Driven by a 12 mm motor shaft with a 4 mm key whose top stands 7.5 mm from the axis, this part carries the roller (a ball bearing, 8 x 22 x 7 mm) that moves a cryopump's yoke through 25 mm. Seen from the motor, the roller must sit 150 degrees anticlockwise from the key, to time the valves; from the yoke's mid-plane, where the roller is centred, the yoke's face is 5.75 mm back, the shaft ends 6.5 mm back, a cam hub starts at 13.5 mm and a rocker at 14 mm. At assembly it slides in, key downward, over screws that stand up to 14 mm below the shaft's axis; it works in dry helium against 300 N at the roller, with 5 N·m from the motor, and 300 are needed yearly.

The stroke fixes the pin at 12.5 mm from the shaft. Disc and pin are turned from one 303 bar, the pin in offset jaws, so the pin cannot work loose in the disc.

The disc is 37 mm across, just enough to hold the pin's 11 mm collar. At 7 mm thick it fills the space from the shaft's end to the cam hub, 0.75 mm off the yoke and 0.5 mm off the rocker. A flat 13.5 mm from the axis, on the key's side, lets it pass over the screws with 0.5 mm to spare. An M4 set screw enters through this flat and presses on the key.

The 3 mm collar spaces the roller into the yoke and touches only its inner ring; a clip in a groove holds the other side. Where the 8 mm pin leaves the collar, bending is 300 x 3.5 / 50.3 = 21 MPa. At 5 N·m the keyway's side sees about 833 N / (1.8 x 7) = 66 MPa.

The part in CadQuery (millimetres):

```python
"""Crank. z = 0 is the disc's face toward the yoke, 6.5 mm behind the yoke's mid-plane; z runs toward the motor."""

from math import cos, radians, sin
import cadquery as cq


def polar(radius, angle):
    return radius * cos(radians(angle)), radius * sin(radians(angle))


def steps(z, *lands):
    """Outline [(r, z), ...] of a round piece that starts at z; each land is (diameter, z of its end)."""
    outline = []
    for d, end in lands:
        outline += [(d / 2, z), (d / 2, end)]
        z = end
    return outline


STROKE = 25
THROW, CRANK_POSE = STROKE / 2, 30
SHAFT_D, KEY_W, KEY_TO = 12, 4, 7.8  # DIN 6885
CRANK_D = 37
CRANK_T = 7
CRANK_FLAT = 13.5
PIN_AT = polar(THROW, 180 - CRANK_POSE)  # the keyway lies on +x
PIN_OUT = steps(-13, (8, -10.95), (7, -10), (8, -3), (11, 0))

pin = (
    cq.Workplane("XZ", origin=(*PIN_AT, 0))
    .polyline([(0, PIN_OUT[0][1]), *PIN_OUT, (0, PIN_OUT[-1][1])])
    .close()
    .revolve(360, (0, 0, 0), (0, 1, 0))
)
flat = cq.Workplane("YZ", origin=(CRANK_FLAT, 0, 0)).rect(2 * CRANK_D, 2 * CRANK_D).extrude(CRANK_D)
keyway = cq.Workplane("XY").center(KEY_TO / 2, 0).rect(KEY_TO, KEY_W).extrude(CRANK_T)
set_screw = (
    cq.Workplane(cq.Plane(origin=(0, 0, CRANK_T / 2), xDir=(0, 0, 1), normal=(1, 0, 0)))
    .circle(4 / 2)
    .extrude(CRANK_D / 2)
)

crank = (
    cq.Workplane("XY")
    .circle(CRANK_D / 2)
    .circle(SHAFT_D / 2)
    .extrude(CRANK_T)
    .union(pin)
    .cut(flat)
    .cut(keyway)
    .cut(set_screw)  # set screw on the key
)

result = crank
```
